- Fixed axle on which a plough disc's hub turns. Datum: the arm's face, where the axle must seat.
- Behind the datum: a 36 mm bore with a 2.5 mm chamfer at its mouth, then a 5.8 mm washer at 75 mm and an M30 × 2 nut that draws the axle home.
- In front: taper roller bearings with 35 mm bore, back face at 33 mm, and 30 mm bore, back face at 95 mm.
- A cassette seal with its own sleeve for a 48 mm shaft sits from 17 to 31 mm, in the hub's 75 mm bore, which opens at 11 mm. Grit must be kept off it.
- An M24 × 1.5 slotted nut on a 4 mm washer, with six slots from 11 to 19 mm up its height and a 5 mm split pin, sets the bearing play finely.
- The hub's cap leaves room to 123 mm.
- Load at 174 mm out and 225 mm below the axis: 2.8 kN towards the arm, 1.4 kN up, 0.3 kN sideways. Snags can triple it.
- 600 a year.

The moment peaks at the large bearing's shoulder: 2.8 × 225 − 1.4 × 141 gives about 435 N m with the side force. On a 35 mm seat that is about 103 MPa. Tripled, it nears the yield of plain S355 even before the notch, so I turn the axle from 42CrMo4 bar, bought quenched and tempered. Fillets of 1.5 mm there and 2 mm under the collar soften the steps.

The shank is 36.05 mm for a press fit. It ends 4 mm short of the washer, so the nut really pulls the collar home.

The bearing seats are 0.02 mm under size, so the cones slide while the play is set. Two cross holes at right angles, with six slots in the nut, give a stop every 30 degrees, or 0.125 mm.

The 60 mm collar flares to a 74 mm guard that stands 5 mm inside the hub's mouth with a 0.5 mm gap. It covers the seal. The axle ends at 121 mm, inside the cap.

The model, in CadQuery:

```python
"""Axle."""

import cadquery as cq

EYE_LENGTH = 80
EYE_BORE = 36
NUT_SEAT_DEPTH = 5
COLLAR_D, COLLAR_Z, SLIP = 60, 3, 0.02
GUARD_Z, GUARD_GAP = (10, 16), 0.5  # the collar flares into a dirt guard, which stands inside the hub's mouth and covers the seal
SEAL = (48, 75, 14)
SEAL_LEAD = (44.5, 4)
BIG_BEARING, BIG_Z = (35, 72, 18.25, 17, 15), 33  # 30207: bore, outside, width, cone width, cup width
SMALL_BEARING, SMALL_Z = (30, 62, 17.25, 16, 14), 78  # 30206
CONE_CORNER, SHANK_FILLET = 1.5, 2  # the axle's radii at the large bearing and under the collar
END_PLAY = 0.05
EYE_GRIP = 0.05
AXLE_Z, WAIST_D, RELIEF = (-110, 121), 32, 3.5
TAIL_THREAD, NOSE_THREAD = (30, 2), (24, 1.5)
PIN_D, PIN_Z, PIN_TURNS = 5, 115, (0, 90)  # two holes and six slots set the end play in steps of 0.125
SHANK_LENGTH = EYE_LENGTH - NUT_SEAT_DEPTH  # from the axle's collar to its washer
WASHER_Z = SMALL_Z + SMALL_BEARING[2] + END_PLAY
GUARD_D = SEAL[1] - 2 * GUARD_GAP


def turned(points):
    """A body of revolution about z from points (r, z), rounded where a radius follows."""
    body = (
        cq.Workplane("XZ")
        .polyline([point[:2] for point in points])
        .close()
        .revolve(360, (0, 0, 0), (0, 1, 0))
    )
    for r, z, *radius in points:
        if radius:
            reach = r + 0.4
            corner = cq.selectors.BoxSelector(
                (-reach, -reach, z - 0.4), (reach, reach, z + 0.4), boundingbox=True
            )
            body = body.edges(corner).fillet(radius[0])
    return body


def thread_end(thread, shoulder, tip):
    """Points (r, z) from a shoulder through the relief and the thread to the chamfered tip."""
    d, pitch = thread
    way, root = (1 if tip > shoulder else -1), d / 2 - 0.8 * pitch
    return [(root, shoulder), (root, shoulder + way * RELIEF), (d / 2, shoulder + way * (RELIEF + 1.5 * pitch)),
            (d / 2, tip - way * pitch), (d / 2 - pitch, tip)]


def axle_halves():
    """The axle's outline from its collar to the tail, and from its collar to the nose."""
    shank, big, small = (EYE_BORE + EYE_GRIP) / 2, (BIG_BEARING[0] - SLIP) / 2, (SMALL_BEARING[0] - SLIP) / 2
    tail_z, big_end, nose_z = 4 - SHANK_LENGTH, BIG_Z + BIG_BEARING[2], WASHER_Z - 0.5
    tail = [(GUARD_D / 2, GUARD_Z[0]), (COLLAR_D / 2, COLLAR_Z), (COLLAR_D / 2, 1), (COLLAR_D / 2 - 1, 0), (shank, 0, SHANK_FILLET),
            (shank, tail_z + 3), (shank - 1, tail_z), *thread_end(TAIL_THREAD, tail_z, AXLE_Z[0])]
    nose = [(GUARD_D / 2, GUARD_Z[1] - 0.5), (GUARD_D / 2 - 0.5, GUARD_Z[1]), (SEAL[0] / 2, GUARD_Z[1], CONE_CORNER),
            (SEAL[0] / 2, BIG_Z - SEAL_LEAD[1]), (SEAL_LEAD[0] / 2, BIG_Z), (big, BIG_Z, CONE_CORNER), (big, big_end),
            (WAIST_D / 2, big_end + 4), (WAIST_D / 2, SMALL_Z - 5), (small, SMALL_Z - 2), (small, nose_z - 1), (small - 1, nose_z),
            *thread_end(NOSE_THREAD, nose_z, AXLE_Z[1])]
    return tail, nose


tail, nose = axle_halves()
axle = turned([(0, AXLE_Z[0]), *reversed(tail), *nose, (0, AXLE_Z[1])])
pin = cq.Workplane("YZ", origin=(0, 0, PIN_Z)).circle(PIN_D / 2).extrude(NOSE_THREAD[0], both=True)
for turn in PIN_TURNS:
    axle = axle.cut(pin.rotate((0, 0, 0), (0, 0, 1), turn))

result = axle
```
